Two equal cross members, 670 mm apart, carry the 11 kV switchgear in a substation kiosk. Please design one; 240 are needed a year.

It runs between the side rails of the base. These are channels 127 high with 6.35 walls and flanges 76.2 deep that point inward; their outer faces stand 1050 from the kiosk's centreline. The bearer's top is level with theirs and carries a 3 mm floor.

Everything is fastened from above, on the bearer's middle line. Distances from the centreline are positive toward the manhole:
- switchgear feet, M10: 166 and -806
- floor, M8: ±900
- manhole cover, M8: 545

The manhole, 590 wide, lies midway between the two bearers and must stay clear. On one bearer an earth pad, 70 wide and 80 long, is welded at -720.

Allow 600 kg for the switchgear, so 3 kN on each bearer. Below is a damp cable trench.

A channel folded from 4.76 mm S235 gives a flat top for the floor and enough metal for threads. It is laser cut, bent, welded in and painted with the base.

The flanges are 70 wide. That seats the earth pad and leaves 670 - 70 = 600 mm between the two bearers for the 590 manhole. The section is 125 high.

The flanges stop at the edges of the rails' flanges. The web alone, 79 high there, runs on between them to the rails' webs, so each end can be welded at both places.

With all 3 kN at midspan, bending beside an M10 hole is 3000 x 2087 / 4 / 42 000 mm³ = 37 MPa, far below yield. The holes are tapped, so nobody has to hold nuts under the floor. In 4.76 mm an M10 thread has three turns.

The part in CadQuery (millimetres):

```python
"""RMU bearer."""

import cadquery as cq

SKIN_T = 1.9
PLATE_T = 4.76  # sheet this thin bends at an inside radius of one thickness
WIDTH = 2100
BASE_H, BASE_FLANGE, BASE_WALL = 127, 76.2, 6.35
CROSS_FLANGE = 70  # cross members
RMU_Y, RMU_BOLT_Y = -320, 486  # middle of the ring main unit's back; its feet from there
FLOOR_SCREW_Y = 900
MANHOLE_Y = 545

t = PLATE_T
taps = {8: [-FLOOR_SCREW_Y, FLOOR_SCREW_Y, MANHOLE_Y], 10: [RMU_Y - RMU_BOLT_Y, RMU_Y + RMU_BOLT_Y]}

half = CROSS_FLANGE / 2
length = WIDTH - 2 * BASE_FLANGE
height = BASE_H - SKIN_T

# Bent channel, open towards +X
inside = (
    cq.Workplane("XY", origin=(t - half, 0, SKIN_T + t))
    .box(CROSS_FLANGE - t, length, height - 2 * t, centered=(False, True, False))
    .edges("|Y and <X")
    .fillet(t)
)
part = (
    cq.Workplane("XY", origin=(-half, 0, SKIN_T))
    .box(CROSS_FLANGE, length, height, centered=(False, True, False))
    .edges("|Y and <X")
    .fillet(2 * t)
    .cut(inside)
)

# The web runs on past the flanges at both ends
web = cq.Workplane("XY", origin=(-half, 0, 24)).box(
    t, WIDTH - 2 * BASE_WALL, BASE_H - 48, centered=(False, True, False)
)
part = part.union(web)

# Tapped holes in the top flange
top = cq.Workplane("XY", origin=(0, 0, BASE_H))
for d, ys in taps.items():
    part = part.cut(top.pushPoints([(0, y) for y in ys]).circle(d / 2).extrude(-t))

result = part
```
